Wanted: the air cylinder of a vacuum valve. Datum is the plane 0.2 mm above the body's 69 mm square top flange, on the stem's axis.

**Below:** a 63 mm register in the flange, where the cylinder must press on a ring 3.2 mm down. Four 10-32 threads lie on a 56.5 mm square.
**Centre:** a 14 mm stem with a 14 x 2 mm O-ring, and a bush 20 mm in diameter and 4.8 mm long above its 26 mm flange. The flange's top is 0.7 mm below datum. The room round the bush must breathe to atmosphere.
**Piston:** 59.5 mm across with a 55 x 3 mm O-ring; underside at 9.3 mm when shut, lifting 10 mm.
**Top:** a thin cover at 31 mm, with 2-56 screws on a 46.5 mm square.
**Air:** 8.3 bar, through an M6 x 0.75 connection with a 6 x 1 mm face seal, 4.75 mm up on one flat side.

It may reach 120 °C. The valve has to be light. 1,500 a year, without casting tools.

Aluminium 6061-T6 keeps the weight down and cuts quickly. The bores are turned, and the square base and ribs are milled from the same piece, which is then anodised.

The bore is 60 mm and the wall 3.75 mm: 0.83 MPa x 30 / 3.75 = 6.6 MPa, so pressure is no issue. The cover screws are. On their 46.5 mm square they would break out of the 67.5 mm cylinder by 0.2 mm, so four ribs of 2.4 mm radius surround them. The 3.2 mm blends at their roots suit a standard cutter.

The base is 9.5 mm thick. Air runs in through a drilling on the port's axis and meets a 3 mm hole, 21 mm from the centre, that rises under the piston.

A 62.9 mm spigot centres the unit and presses on the ring. A 3 mm groove, cut from below out to one side, lets the room round the bush breathe, and shows a leaking stem seal. A taper at the cylinder's mouth leads the piston's O-ring in.

The part in OpenSCAD (millimetres):

```openscad
// Housing.

$fn = 144;

NO2 = 2.18;
NO2_CORE = 1.8;
M6 = 6;
M6_FINE_CORE = 5.25;
EDGE = 0.3;
CHAMFER = 0.5;
LEAD_IN = [0.6, 1.6];  // across and along, where a seal passes
SHELL_Z = 15;
SHELL_H = 44.5;
SQUARE = 69;
CORNER = 6;
FLANGE_T = 11.5;
FLANGE_NECK = 2;
BOLT_PITCH = 56.5;
BOLT_HOLE = 5.3;
RECESS_D = 63;
RECESS_H = 5.5;
REGISTER_PLAY = 0.1;
RING_T = 2.5;
CLAMP_GAP = 0.2;  // the bolts' whole load goes through the ring under the spigot
BASE_T = 9.5;
HOUSING_H = 31;
CYLINDER_D = 67.5;
SCREW_PITCH = 46.5;
RIB_R = 2.4;
RIB_BLEND = 3.2;  // the cutter's radius
SCREW_TAP = 6.5;
SCREW_DRILL = 8.5;
BORE = 60;
FLOOR_H = 8.6;
FLOOR_HOLE = 14.3;
GALLERY_D = 34;
GALLERY_H = 2.5;
BUSH_SEAT_D = 20;
BUSH_SEAT_H = 5;
STEM_GLAND_D = 17.25;
STEM_GLAND_H = 2.6;
AIR_X = -21;
AIR_D = 3;
AIR_DEPTH = 15.5;
VENT_W = 3;
VENT_H = 0.8;
ADAPTER_GLAND_D = 8;
ADAPTER_GLAND_H = 0.75;
PORT_TAP = 10.5;
FLANGE_Z = SHELL_Z + SHELL_H + FLANGE_NECK;
BASE_Z = FLANGE_Z + FLANGE_T + CLAMP_GAP;
RING_Z = FLANGE_Z + FLANGE_T - RECESS_H;
SPIGOT_H = BASE_Z - (RING_Z + RING_T);
PORT_H = BASE_T / 2;

spigot = (RECESS_D - REGISTER_PLAY) / 2;
roof = GALLERY_H - SPIGOT_H;
seat = roof + BUSH_SEAT_H;
eps = 0.01;

module at_corners(pitch) {
    for (x = [-pitch / 2, pitch / 2], y = [-pitch / 2, pitch / 2])
        translate([x, y]) children();
}

module square_outline() {
    hull() {
        square([SQUARE, SQUARE - 2 * CORNER], center = true);
        square([SQUARE - 2 * CORNER, SQUARE], center = true);
    }
}

module ribbed_outline() {
    offset(r = -RIB_BLEND) offset(delta = RIB_BLEND) {
        circle(d = CYLINDER_D);
        at_corners(SCREW_PITCH) circle(RIB_R);
    }
}

// The length of a 140 degree drill's point.
function point(d) = d / 2 / tan(70);

// The room that a drill leaves, from its mouth along -z.
module drilled(d, depth) {
    rotate_extrude()
        polygon([[0, eps], [0, -depth - point(d)], [d / 2, -depth], [d / 2, eps]]);
}

module body() {
    linear_extrude(BASE_T) square_outline();
    linear_extrude(HOUSING_H) ribbed_outline();
    rotate_extrude()
        polygon([[0, -SPIGOT_H], [spigot - EDGE, -SPIGOT_H], [spigot, EDGE - SPIGOT_H],
                 [spigot, eps], [0, eps]]);
}

// vent gallery, bush seat, stem gland and cylinder
module bores() {
    rotate_extrude()
        polygon([[0, -SPIGOT_H - eps], [GALLERY_D / 2, -SPIGOT_H - eps], [GALLERY_D / 2, roof],
                 [BUSH_SEAT_D / 2 + CHAMFER, roof], [BUSH_SEAT_D / 2, roof + CHAMFER],
                 [BUSH_SEAT_D / 2, seat], [STEM_GLAND_D / 2 + EDGE, seat], [STEM_GLAND_D / 2, seat + CHAMFER],
                 [STEM_GLAND_D / 2, seat + STEM_GLAND_H], [FLOOR_HOLE / 2, seat + STEM_GLAND_H],
                 [FLOOR_HOLE / 2, FLOOR_H], [BORE / 2, FLOOR_H], [BORE / 2, HOUSING_H - LEAD_IN[1]],
                 [BORE / 2 + LEAD_IN[0], HOUSING_H], [BORE / 2 + LEAD_IN[0], HOUSING_H + eps],
                 [0, HOUSING_H + eps]]);
}

difference() {
    body();
    bores();

    at_corners(BOLT_PITCH)
        translate([0, 0, -eps]) cylinder(d = BOLT_HOLE, h = BASE_T + 2 * eps);

    translate([0, 0, HOUSING_H]) at_corners(SCREW_PITCH) {
        translate([0, 0, -SCREW_TAP]) cylinder(d = NO2, h = SCREW_TAP + eps);
        drilled(NO2_CORE, SCREW_DRILL);
    }

    // air port, M6 x 0.75
    translate([-SQUARE / 2, 0, PORT_H]) rotate([0, -90, 0]) {
        translate([0, 0, -ADAPTER_GLAND_H]) cylinder(d = ADAPTER_GLAND_D, h = ADAPTER_GLAND_H + eps);
        translate([0, 0, -PORT_TAP]) cylinder(d = M6, h = PORT_TAP + eps);
        drilled(M6_FINE_CORE, AIR_DEPTH);
    }

    // leads the air under the piston
    translate([AIR_X, 0, FLOOR_H]) drilled(AIR_D, FLOOR_H - PORT_H);

    // vent and leak test groove for the room round the bush
    translate([0, 0, -SPIGOT_H - eps])
        linear_extrude(SPIGOT_H + VENT_H + eps)
            hull()
                for (y = [GALLERY_D / 2, SQUARE - GALLERY_D / 2])
                    translate([0, y]) circle(d = VENT_W);
}
```
